- Barrier behind the suction nozzle of a floor robot, to stop crumbs from passing under the body.
- Datum: robot's centre at floor level; y forward, z up. The nozzle's mouth is 46 mm wide, centred, at y 44.2.
- The base has a slot 74.4 x 1.2 mm at y 35. Its inner face is at z 7.6.
- Three posts of 4.5 mm rise from that face at x 0 and ±32, y 30.4. A clamping strip over them, which reaches forward to y 35.5, stops 0.75 mm above the face.
- The base can sag 0.4 mm. The part must never drag on the floor, or it disturbs the steering.
- Brush bristles sweep beneath it from x 26 outward, up to 1.9 mm high at its ends.
- Damp, grit and hair. 200,000 a year.

The edge has to be low to stop crumbs, yet clear of the floor. It is set at z 1. Over the slot nothing bears the flange from below, so the strip can push the blade down by up to 0.25 mm. After the base has sagged by 0.4 mm, at least 0.35 mm is left.

Only the middle is that low. The edge is level to x 23.5, just wider than the nozzle's mouth, then rises to z 1.5 at x 26 and z 3 near the ends, above the bristles.

TPE lets the blade fold over a larger crumb and spring back, and it can be injection moulded. The blade is 1 mm thick in the 1.2 mm slot and tapers slightly for draft. A 1 mm flange in the same piece lies on the base's inner face. The strip squeezes it by a quarter, which holds it along its whole length. Three 4.8 mm holes drop over the posts and locate it.

The mould parts at the underside of the flange.

CAD program (CadQuery, mm):

```python
"""Scraper. Soft blade with a flange. Its edge stays off the floor as the base sags, and its ends rise clear of the tufts"""

import cadquery as cq

WALL = 1.6
Z_UNDER = 6
Z_FLOOR = Z_UNDER + WALL
BOSS_D = 4.4
SCRAPER_Y = 35
SCRAPER_L = 74
SCRAPER_T = 1
Z_SCRAPER = 1
STRIP_Y = 30.4
STRIP_PITCH = 32
RISER_BORE = (46, 4)


def strip_screws():
    return [(k * STRIP_PITCH, STRIP_Y) for k in (-1, 0, 1)]


front = SCRAPER_Y + SCRAPER_T / 2

side = [(RISER_BORE[0] / 2 + 0.5, Z_SCRAPER), (RISER_BORE[0] / 2 + 3, 1.5), (SCRAPER_L / 2 - 0.2, 3), (SCRAPER_L / 2, Z_FLOOR)]
blade = (
    cq.Workplane("XZ", origin=(0, front, 0))
    .polyline(side + [(-x, z) for x, z in side[::-1]])
    .close()
    .extrude(SCRAPER_T)
)
drafted = (
    cq.Workplane("XY", origin=(0, SCRAPER_Y, Z_FLOOR))
    .rect(SCRAPER_L, SCRAPER_T)
    .extrude(-Z_FLOOR, taper=0.5)
)
flange = (
    cq.Workplane("XY", origin=(0, STRIP_Y, Z_FLOOR))
    .box(SCRAPER_L, 2 * (front - STRIP_Y), SCRAPER_T, centered=(True, True, False))
    .faces(">Z")
    .workplane(origin=(0, 0, 0))
    .pushPoints(strip_screws())
    .hole(BOSS_D + 0.4)
)

result = flange.union(blade.intersect(drafted))
```
